- Closes the gap between a perforated steel tube and the wall of a cyclone cup, so that air can rise only through the tube.
- Datum: cup axis, z = 0 on a step in the cup's wall.
- Step: from radius 52.15 outward; above it the wall is at least 53.8 from the axis.
- Tube: 82 outside, 81 inside, upper edge at z = -7.
- Three posts inside the tube, at 60°, 180° and 300°, end at z = -10, where they are 5 mm wide and reach from radius 37.7 to 39.3. They carry the tube's lower end and are joined to this part.
- Lid underside: z = 69.5. Suction tries to lift the part off its step.
- Air outlet: 30 mm, in the cup's wall at 90°, centre at z = 45. Keep it free.
- Leave at least a 70 mm hole for the air.
- It is lifted out by hand for emptying. Yearly need: 60,000.

The tube's edge lies 7 mm below the step, so the ring becomes a shallow funnel about 2 mm thick. It bears on the step with a flat rim of 53.3 mm radius, which leaves 0.5 mm to the wall. ABS, injection moulded, suits a light ring that carries only itself and the separator.

A collar 3 mm deep enters the tube with about 0.4 mm of play and centres it. Its lower edge meets the three posts. The hole through it is 75 mm.

Against lifting, two legs rise from the funnel to 0.2 mm below the lid. The closed lid then holds the ring down, and no catch has to be undone. They stand at 0° and 180°, beside the outlet and not before it. But nothing keys the round ring, and after emptying it can go back a quarter turn out. With legs out at the rim, one 2.5 mm wide would then stand only 3 mm before the outlet. So both stand 5.5 mm further in, and stay 8 mm clear of the outlet at any angle. They taper from 3.5 mm wide at the funnel to 2.0 at the top, so that such long legs leave the mould.

The part in CadQuery (millimetres):

```python
"""Upper flange. It lies on the cup's step; two legs reach the lid, so that the air can't lift it.
Here z = 0 is the underside of the cup's floor, 110 below the step"""

import cadquery as cq

DRAFT = 0.6
WALL = 2
CUP_R = 53
CUP_STEP = 110
CUP_H = 178
SHROUD_R = 41
SHROUD_Z = (51, 103)
SHROUD_T = 0.5


def spin(*profile):
    """Revolves a profile of (radius, z) about an upright axis."""
    return cq.Workplane("XZ").polyline(profile).close().revolve(360, (0, 0, 0), (0, 1, 0))


r, z = SHROUD_R - SHROUD_T - 0.35, SHROUD_Z[1]

# The legs stand far enough in to clear the air outlet, however the ring is turned
x0, x1 = r - 1, CUP_R - 6.3
legs = (
    cq.Workplane("XY", origin=(0, 0, z + 0.5))
    .pushPoints([((x0 + x1) / 2, 0), (-(x0 + x1) / 2, 0)])
    .rect(x1 - x0, 3.6)
    .extrude(CUP_H + 1.3 - (z + 0.5), taper=DRAFT)
    .cut(spin((r, z - 1), (CUP_R + 1, z - 1), (CUP_R + 1, CUP_STEP + 1), (CUP_R - 2.3, CUP_STEP + 1), (r + 1, z + 1)))
)

flange = legs.union(
    spin((r - 2.6, z - 3), (r - 0.05, z - 3), (r, z), (r + 1.4, z), (CUP_R - 2, CUP_STEP), (CUP_R + 0.25, CUP_STEP),
         (CUP_R + 0.3, CUP_STEP + WALL), (CUP_R - 2.6, CUP_STEP + WALL), (r + 0.6, z + WALL), (r - 2.5, z + WALL))
)

result = flange
```
